- The threaded outlet under a drone's spray tank; a screw cap carrying the stop valve closes it.
- Tank: HDPE, 3 mm thick, with a 28 mm hole in a flat floor 48 mm across. The last of the liquid must run out.
- Cap: 40 mm thread, 3 mm pitch, 50 mm outside, 16 mm deep from the gasket's seat to its rim.
- Gasket: flat rubber ring, 40 mm outside and 28 mm inside, 1.7 mm thick when tight.
- Pressure is only the liquid's own head, but the valve gets turned and its hose tugged.
- Pesticides, sunlight, rinsing.
- 200 a year.

It must join the tank without a leak path, so I make it of the same HDPE and spin-weld it to the floor. At 200 a year it is turned from rod; no mould is needed.

The barrel is 40 mm across and 27 mm long. Its shoulder is the weld face: a ring from the 28 mm hole out to 40 mm, about 640 mm², wholly on the flat of the floor. A 27.5 mm spigot centres it in the hole while it spins. The weld is set to 1 mm of travel: that much melts away between shoulder and floor, and the spout sinks in by it. So the spigot is 2 mm long, 1 mm less than the tank's wall is thick; a spigot of 3 mm would stand 1 mm proud and hold back over 1 mL of liquid. Once welded, the spigot ends flush and the barrel is 26 mm long; any bead that rises round the spigot is trimmed off through the bore. A 24 mm bore runs straight through.

The thread is 15 mm long. With the gasket tight the cap covers 14.3 mm, which leaves 11.7 mm of barrel clear below the tank. The lower end is flat for the gasket, with a 1.5 mm chamfer to start the cap.

The model, in FreeCAD:

```python
"""Outlet spout."""

import math
import FreeCAD as App
import Part
from FreeCAD import Vector

LEAD_IN = 0.5
TANK_WALL = 3
CONE_Z = 244
SUMP_D, SUMP_Z, SUMP_HOLE, SUMP_BORE = 40, 218, 28, 24
SPOUT_PLAY = 0.5
WELD = 1  # melts away between shoulder and floor; the spout sinks in by it


def tand(angle):
    return math.tan(math.radians(angle))


def outline(corners):
    """A closed outline. A corner with a third number is chamfered by it."""
    points = [Vector(corner[0], 0, corner[1]) for corner in corners]
    vertices = []
    for i, corner in enumerate(corners):
        point = points[i]
        if len(corner) == 3:
            for neighbour in (points[i - 1], points[(i + 1) % len(points)]):
                vertices.append(point + (neighbour - point).normalize() * corner[2])
        else:
            vertices.append(point)
    return Part.Face(Part.makePolygon(vertices + vertices[:1]))


def spout_section(thread, length, hole, bore, seat=180):
    """A threaded spout, spin-welded to the tank. z = 0 is the gasket's face; a spigot centres it in the tank's hole."""
    r, spigot = thread / 2, (hole - SPOUT_PLAY) / 2
    root = length + (r - spigot) * tand(90 - seat / 2)
    return outline([(bore / 2, 0), (r, 0, 1.5), (r, length + WELD), (spigot, root + WELD), (spigot, root + TANK_WALL, LEAD_IN), (bore / 2, root + TANK_WALL)])


spout = spout_section(SUMP_D, CONE_Z - SUMP_Z, SUMP_HOLE, SUMP_BORE).revolve(Vector(0, 0, 0), Vector(0, 0, 1), 360)

result = spout
Part.show(result)
```
